This piece joins a toy robot's right upper arm to its forearm, which a child bends by hand.

1. Datum: the shoulder's axis and the robot's middle plane, with the arm hanging.
2. The upper arm is two shells that part 75 mm from the middle plane and end 38 mm below the shoulder. Inside, up to 20 mm below it, there is room 21 mm wide and 10 mm outward from the parting. The outer shell's 5.5 mm screw boss crosses that room 31.5 mm below the shoulder. So does its 1.5 mm rib, 26 to 27.5 mm below the shoulder; this rib and the shell's 1.8 mm end wall have seats cut to the piece's taper.
3. The elbow's axis passes 84 mm out and 57 mm down. Its outer end is raised 15 degrees and turned 6 forward.
4. The forearm's cheeks are 14.6 mm apart. An 8.2 mm tube enters from the inner cheek and a 5.5 mm boss from the outer, where a wave washer presses with 30 N at 0.6 mm. Stop edges lie 11 mm from the axis.
5. It holds a forearm of 0.02 N m, bends 0 to 90 degrees and carries a 14 N pull.
6. 100,000 a year.

The difficulty is that the two ends point in different directions: the joint leans 15 degrees to the arm it is fixed in. The mould opens along the elbow's axis. The upper end is a tenon with sides tapered by 17.5 degrees, more than the lean, so it still leaves the mould and also wedges tight when the arm's lower screw closes the shells. It is 18 mm wide at the parting and 9 mm deep, with a hole for the boss.

The lower end is a round-ended tongue, 22 mm wide and 14 mm thick. Its width puts its flanks 11 mm from the axis, where the forearm's edges stop it. Its thickness leaves 0.6 mm for the washer.

The bore is 8.45 mm for the tube, narrowing to 5.9 for the boss. With friction of about 0.25 on both faces, at a radius near 5 mm, the joint holds 30 x 0.25 x 10 = 75 N mm, well above 20.

ABS suits the arm's colour. The piece is hollow, with 1.8 mm walls, to avoid sink marks.

CAD program (OpenSCAD, mm):

```openscad
/*
Right elbow knuckle, drawn as the left one and then mirrored.

x runs along the elbow's axis, and z from the straight forearm toward the shoulder. The point of that axis
84 mm out and 57 mm down from the brief's datum lies at x = 82 as drawn, and at x = -82 once mirrored.
*/

$fn = 96;

UPPER_ARM = 57;  // shoulder to elbow
// the elbow's axis leans, so that a straight arm hangs clear of the thigh
ELBOW_X = 84;
ELBOW_SPLAY = 15;
ELBOW_TWIST = 6;
WALL = 1.8;
DRAFT = 0.6;
PLAY = 0.2;  // of a running fit
// x of the partings
ARM_SEAM = 75;
FOREARM_SEAM = 82;
ARM_END = -38;
TONGUE_D = 22;
TONGUE_W = 14;
TONGUE_TOP = 20.5;
TENON_HALF = 9;
TENON_Z = [-41.2, -22.8];
TENON_DEPTH = 9;
TENON_TAPER = 17.5;
BOSS_D = 5.5;
TUBE_D = 8.2;
ARM_POST = [0, -31.5];  // [y, z]

// A pin, boss or bore along x, d across at its root; a negative draft widens it toward its tip.
module peg(root, tip, at, d, draft = DRAFT) {
    length = abs(tip - root);
    translate([root, at[0], at[1]])
        rotate([0, tip > root ? 90 : -90, 0])
            cylinder(h = length, r1 = d / 2, r2 = d / 2 - length * tan(draft));
}

// A wall or pocket of four sides along x, at size at its root.
module rib(root, tip, y0, y1, z0, z1, draft = DRAFT) {
    width = y1 - y0;
    height = z1 - z0;
    narrowing = 2 * (tip - root) * tan(draft);
    translate([root, (y0 + y1) / 2, (z0 + z1) / 2])
        rotate([90, 0, 90])
            linear_extrude(height = tip - root, scale = [1 - narrowing / width, 1 - narrowing / height])
                square([width, height], center = true);
}

// A bar with round ends at a and b.
module stadium(root, tip, a, b, d, draft = DRAFT) {
    hull() {
        peg(root, tip, a, d, draft);
        peg(root, tip, b, d, draft);
    }
}

module below(z, reach = 200) {
    translate([-reach, -reach, z - reach])
        cube([2 * reach, 2 * reach, reach]);
}

// Places parts of the hanging upper arm in the elbow's frame.
module arm() {
    translate([FOREARM_SEAM, 0, 0])
        rotate([0, 0, ELBOW_TWIST])
            rotate([0, ELBOW_SPLAY, 0])
                translate([-ELBOW_X, 0, UPPER_ARM])
                    children();
}

// The knuckle's tapered tenon, or what lies a wall inside it. The upper arm's lower screw draws it into its seats in the end wall and a rib.
module tenon(wall, back = 0) {
    less = wall / cos(TENON_TAPER) - back * tan(TENON_TAPER);
    rib(ARM_SEAM - back, ARM_SEAM + TENON_DEPTH - wall,
        less - TENON_HALF, TENON_HALF - less,
        TENON_Z[0] + less + 0.75 * wall, TENON_Z[1] - less, TENON_TAPER);
}

// It enters the forearm and carries the elbow.
module tongue(wall) {
    x0 = ARM_SEAM - wall / 8;
    x1 = ARM_SEAM + TONGUE_W - wall;
    intersection() {
        stadium(x0, x1, [0, 0], [0, 2 * TONGUE_TOP], TONGUE_D - 2 * wall);
        rib(x0, x1, -20, 20, -20, TONGUE_TOP - wall, wall > 0 ? DRAFT : -DRAFT);
        arm() below(ARM_END - PLAY - wall);
    }
}

module elbow_knuckle() {
    face = ARM_SEAM + TONGUE_W;
    top = ARM_SEAM + TENON_DEPTH;
    difference() {
        union() {
            tongue(0);
            arm() tenon(0);
        }
        difference() {
            tongue(WALL);
            peg(ARM_SEAM - 1, face, [0, 0], TUBE_D + 3.6, -DRAFT);
        }
        arm() tenon(WALL, 0.2);
        peg(face - WALL, ARM_SEAM - 1, [0, 0], TUBE_D + 0.25, -DRAFT);
        peg(face - 3, face + 1, [0, 0], BOSS_D + 0.4, 0);
        // the upper arm's boss passes it
        arm() peg(top - WALL - 0.1, top + 0.1, ARM_POST, BOSS_D + PLAY, -TENON_TAPER);
    }
}

mirror([1, 0, 0]) elbow_knuckle();
```
